Each blade grip on a teetering rotor head needs a lever that sets its pitch. Use the head's centre as origin: x outward along the blade, y across, z up. The head rocks about y.

- The grip is 34 mm across and starts at x = 33. A slot in its top is 4 mm wide, with its floor at z = 16, and runs to x = 40.
- A cap with a 30 mm thread screws into the grip and clamps whatever lies between x = 30 and 33. Its flange, x = 27.5 to 30, has notches round the rim; an M3 set screw at x = 28.4 must lock it.
- The control link's ball centre belongs at x = 0, y = 30.5, z = −8. It stands 4.5 mm off its seat on an M3 screw.
- Hub and pin heads reach y = 18.5.

With all servos stalled the link pushes 500 N up or down. 80 a year.

The ball sits at x = 0, so rocking the head barely lifts it and hardly changes the blade's pitch. The arm therefore reaches back 33 mm from the grip, past the hub.

It starts as a 3 mm plate with a 30.1 mm hole, clamped between cap and grip. A tongue 3.94 mm wide enters the grip's slot, so pitch torque does not rely on friction alone.

Out at y = 20 to 26, clear of the pin heads, a bar 6 × 8 mm runs back to the ball's thread. The weakest place is where the bar's load twists the plate: 500 × 31.5 = 16 N m on a neck about 21 × 3 mm gives about 270 MPa in shear. 7075 just holds that; 6061 would not.

A block beside the plate holds the M3 set screw over the cap's notches. The outline and arm are milled from one side, the tongue from the other; it is then anodised.

CAD program (CadQuery, mm):

```python
"""Pitch arm."""

import cadquery as cq

GRIP_D = 34
GRIP_THREAD = 30
ARM_X = 30
GRIP_X = 33
LOCK_X = 28.4
TONGUE = (5, 4, 16)
ARM_Y, ARM_BALL_Z = (20, 26), -8


def block(xs, ys, zs):
    return cq.Workplane(origin=(xs[0], ys[0], zs[0])).box(
        xs[1] - xs[0], ys[1] - ys[0], zs[1] - zs[0], centered=False
    )


low, high, r, half = ARM_BALL_Z - 4, ARM_BALL_Z + 4, GRIP_D / 2, TONGUE[1] / 2 - 0.03

plate = (
    cq.Workplane("YZ", origin=(ARM_X, 0, 0))
    .polyline([(-7, 15.4), (0, -r), (ARM_Y[1], low), (ARM_Y[1], 4), (half + 1, r + 1), (-half - 1, r + 1)])
    .close()
    .extrude(GRIP_X - ARM_X)
)
grip_bore = (
    cq.Workplane("YZ", origin=(ARM_X, 0, 0))
    .circle((GRIP_THREAD + 0.1) / 2)
    .extrude(GRIP_X - ARM_X)
)
pin_holes = (
    cq.Workplane("XZ", origin=(0, ARM_Y[1], 0))
    .pushPoints([(0, ARM_BALL_Z), (LOCK_X, 0)])
    .circle(3 / 2)
    .extrude(ARM_Y[1] - ARM_Y[0])
)

arm = (
    cq.Workplane("YZ", origin=(ARM_X, 0, 0))
    .circle(r)
    .extrude(GRIP_X - ARM_X)
    .union(plate)
    .union(block((-5, ARM_X), ARM_Y, (low, high)))
    .union(block((LOCK_X - 3.4, ARM_X), ARM_Y, (high, 4)))
    .union(block((GRIP_X, GRIP_X + TONGUE[0]), (-half, half), (TONGUE[2] + 0.05, r + 1)))
    .cut(grip_bore)
    .cut(pin_holes)
)

result = arm
```
